- Guides air in a small atomizing tray, where ultrasonic discs throw up fountains of disinfectant. A fan's air must sweep low over the liquid before it carries the mist out; it must not cut straight across to the outlet.
- Datum: the underside of the steel plate that closes the tray, at the centre of the plate's 62 mm mist outlet; x points toward the fan.
- The plate takes two M3 screws from below, at x = 51, y = ±30.
- Air enters at x = 86 through a collar whose top is 20.5 mm below the plate. Beyond x = 38 the tray's floor is 38.5 mm below the plate; before it the tray is a deep well.
- Liquid stands 88.5 mm below the plate, and 60.5 mm below it at its highest.
- The tray is 156 mm wide inside at the top and 150 mm wide 57 mm down.
- The nearest fountain rises at x = −13.
- 300 a year.

I hang a curtain from the plate between fan and outlet. A straight drop at x = 38 would close the air's way, since the shallow floor ends there. So the curtain leans 62° from level toward the well. At the shallow floor's height that opens a gap of about 19 mm for the air.

The blade is 62 mm long. Its lower edge hangs 57 mm below the plate: 31 mm above the working level, where the air sweeps the surface, and still 3 mm clear at the highest level. It ends at x = 6, short of the fountains, and also breaks slosh that rises to its edge; lower waves pass beneath.

At 146 mm wide it leaves 2 mm each side at the lower edge, where the tray is narrowest. A 20 mm foot takes the two screws.

It is one laser-cut piece of 1.5 mm sheet with a single bend. It stands in disinfectant mist all its life, so it is 316 stainless, passivated.

The model, in CadQuery:

```python
"""Baffle. A curtain across the tray, behind the fountains: it turns the fan's air down over the liquid, and breaks slosh that rises to its edge."""

import math

import cadquery as cq

CLEAR = {3: 3.4, 4: 4.5, 5: 5.5, 6: 6.6}
BEND_R = 2
BAFFLE_X, BAFFLE_W, BAFFLE_T, BAFFLE_L, BAFFLE_ANGLE, BAFFLE_FOOT, BAFFLE_HOLES = 38, 146, 1.5, 62, 62, 20, 60
SIDES = (-1, 1)

BAFFLE_SCREWS = [(BAFFLE_X + BAFFLE_FOOT - 7, s * BAFFLE_HOLES / 2) for s in SIDES]


def knee(r, angle):
    """A point of the bend, at radius r, that many degrees on from the foot."""
    a = math.radians(angle)
    return BAFFLE_X - r * math.sin(a), r * math.cos(a) - BAFFLE_T - BEND_R


baffle = (
    cq.Workplane("XZ")
    .moveTo(BAFFLE_X + BAFFLE_FOOT, -BAFFLE_T)
    .lineTo(BAFFLE_X, -BAFFLE_T)
    .threePointArc(knee(BEND_R, BAFFLE_ANGLE / 2), knee(BEND_R, BAFFLE_ANGLE))
    .polarLine(BAFFLE_L, 180 + BAFFLE_ANGLE)
    .polarLine(BAFFLE_T, 90 + BAFFLE_ANGLE)
    .lineTo(*knee(BEND_R + BAFFLE_T, BAFFLE_ANGLE))
    .threePointArc(knee(BEND_R + BAFFLE_T, BAFFLE_ANGLE / 2), (BAFFLE_X, 0))
    .lineTo(BAFFLE_X + BAFFLE_FOOT, 0)
    .close()
    .extrude(BAFFLE_W / 2, both=True)
    .faces(">Z")
    .workplane(origin=(0, 0, 0))
    .pushPoints(BAFFLE_SCREWS)
    .hole(CLEAR[3])
)

result = baffle
```
